Three planet pins are pressed into the front half of a gear carrier; you design the half that supports their other ends. At peak each pin puts 302 N on it. Sizes in mm, z along the axis toward the rear, angles from the first pin.
- Front half: three posts end at z 17.2, with M3 threads 6.5 deep at radius 11.5, from 60°. They are turned to 28.38 across over their last 1.8.
- Pins: 4 across, at radius 9.4, pressed into blind holes from z 8 down to 4.5, and ending at z 20.3. They must be removable later.
- Planets: 14.5 across, with their washers up to z 17.2.
- Output bearing: bore 30, z 17.9 to 21.9, fitted from the rear.
- Shaft bearing: 13 × 5, z 18.3 to 23.3, slid in from the rear and bonded.
- Ring gear's teeth, 31.7 inside, end at z 17.
- The rotor's web turns at z 24.1.
Greased, warm, 20,000 a year.

Both bearing fits and the three pin holes must line up with the front half, so the part is turned from 7075-T6 bar, then milled and reamed. Three lugs, 1.5 mm high and bored 28.4 mm, slip over the posts with 0.02 mm of play. They centre the part before any screw is tight, and milling frees them between the planets.

The pins slide into holes of 4.02 mm, because three more press fits would fight the first three. Behind each pin the hole narrows to 3.2 mm and runs through: the step shuts the pin in, and air and grease can escape as it slides home. A drift from the rear would only drive the pin deeper, as its hole in the front half is blind. To remove a pin, take off this part and the planets, then pull it with a collet on the 12.3 mm that stand free.

A 31.4 mm shoulder stops the output bearing, and a lip of 11 mm bore stops the shaft bearing. The M3 heads sit in counterbores 2.2 mm deep, with 2.9 mm of metal under them. They stand up to z 23.1, which leaves 1 mm to the rotor.

The model, in FreeCAD:

```python
"""Rear carrier."""

import math
import FreeCAD as App
import Part
from FreeCAD import Vector

EDGE = 0.3  # edge break and lead-in
DRILL_POINT, REAM_ROOM = 140, 0.6
MAIN_BORE = 30
REAR_BEARING_Z = 17.9
SEAT_PLAY, JOURNAL_PRESS = 0.02, 0.01  # seats are H7, and grow when hot, so fixed outer rings are bonded; journals are k5
MODULE = 0.4
PLANET_TEETH = 34
RING_TEETH = 81
PLANETS = 3
PLANET_R = MODULE * (RING_TEETH - PLANET_TEETH) / 2
PLANET_W, PLANET_FLOAT = 8, 0.1
PIN_D = 4
PIN_L = 15.8
PIN_DEPTH = 3.5
PIN_PLAY, PIN_END_PLAY = 0.02, 0.2  # in the rear carrier
WASHER_T = 0.5
FLANGE_FACE, FLANGE_T = -3.5, 11.5
FLANGE_BACK = FLANGE_FACE + FLANGE_T
CARRIER_Z = FLANGE_BACK + PLANET_W + 2 * (WASHER_T + PLANET_FLOAT)
SHOULDER_D = 31.4
POST_OD = 30.6
PLANET_ROOM_D = 15.2
POST_ANGLE = 180 / PLANETS
REGISTER_D = 28.4
REGISTER_H = 1.5
PIN_END = FLANGE_BACK - PIN_DEPTH + PIN_L + PIN_END_PLAY
CARRIER_END, CARRIER_HUB_D, CARRIER_HUB_END, CARRIER_LIP_D = 22.3, 15, 23.3, 11
CARRIER_SCREW_R = 11.5
CARRIER_HOLE_D, CARRIER_CBORE_D, CARRIER_CBORE = 3.2, 5.8, 2.2
ROTOR_BEARING = (6, 13, 5)
ROTOR_BEARING_Z = CARRIER_HUB_END - ROTOR_BEARING[2]


def tan(degrees):
    return math.tan(math.radians(degrees))


def round_piece(points):
    """A round piece about the z axis from the (radius, z) points of its half section."""
    wire = Part.makePolygon([Vector(r, 0, z) for r, z in points + points[:1]])
    return Part.Face(wire).revolve(Vector(0, 0, 0), Vector(0, 0, 1), 360)


def pilot(d):
    """The drill before a reamer."""
    return round(d - 0.2, 1)


def blind_hole(d, depth):
    """A reamed blind hole from z = 0 up, with its lead-in and the pilot hole that runs on above it."""
    drill, drill_end = pilot(d) / 2, depth + REAM_ROOM
    return round_piece([
        (0, 0), (d / 2 + EDGE, 0), (d / 2, EDGE), (d / 2, depth),
        (drill, depth), (drill, drill_end), (0, drill_end + drill / tan(DRILL_POINT / 2)),
    ])


def polar(radius, count, start=0):
    """Evenly spaced points on a circle about the z axis."""
    angles = [math.radians(start + i * 360 / count) for i in range(count)]
    return [Vector(radius * math.cos(a), radius * math.sin(a), 0) for a in angles]


journal, shoulder, seat, hub = (MAIN_BORE + JOURNAL_PRESS) / 2, SHOULDER_D / 2, (ROTOR_BEARING[1] + SEAT_PLAY) / 2, CARRIER_HUB_D / 2
register, lug, lip = REGISTER_D / 2, CARRIER_Z - REGISTER_H, CARRIER_LIP_D / 2
carrier = round_piece([
    (lip, CARRIER_Z), (register, CARRIER_Z), (register, lug + EDGE), (register + EDGE, lug), (POST_OD / 2, lug), (POST_OD / 2, CARRIER_Z),
    (shoulder, CARRIER_Z), (shoulder, REAR_BEARING_Z), (journal, REAR_BEARING_Z),
    (journal, CARRIER_END - EDGE), (journal - EDGE, CARRIER_END), (hub + 1, CARRIER_END), (hub, CARRIER_HUB_END),
    (seat + EDGE, CARRIER_HUB_END), (seat, CARRIER_HUB_END - EDGE), (seat, ROTOR_BEARING_Z), (lip, ROTOR_BEARING_Z),
])

# three lugs stay between the planets; stepped holes shut the pins in, and let air and grease out
pin_hole = blind_hole(PIN_D + PIN_PLAY, PIN_END - CARRIER_Z)
for p in polar(PLANET_R, PLANETS):
    carrier = carrier.cut(Part.makeCylinder(PLANET_ROOM_D / 2, REGISTER_H, p + Vector(0, 0, lug)))
    carrier = carrier.cut(pin_hole.translated(p + Vector(0, 0, CARRIER_Z)))
    carrier = carrier.cut(Part.makeCylinder(CARRIER_HOLE_D / 2, CARRIER_HUB_END + 1 - lug, p + Vector(0, 0, lug)))

for p in polar(CARRIER_SCREW_R, PLANETS, POST_ANGLE):
    carrier = carrier.cut(Part.makeCylinder(CARRIER_HOLE_D / 2, CARRIER_END - lug, p + Vector(0, 0, lug)))
    carrier = carrier.cut(Part.makeCylinder(CARRIER_CBORE_D / 2, CARRIER_CBORE, p + Vector(0, 0, CARRIER_END - CARRIER_CBORE)))

result = carrier.removeSplitter()
Part.show(result)
```
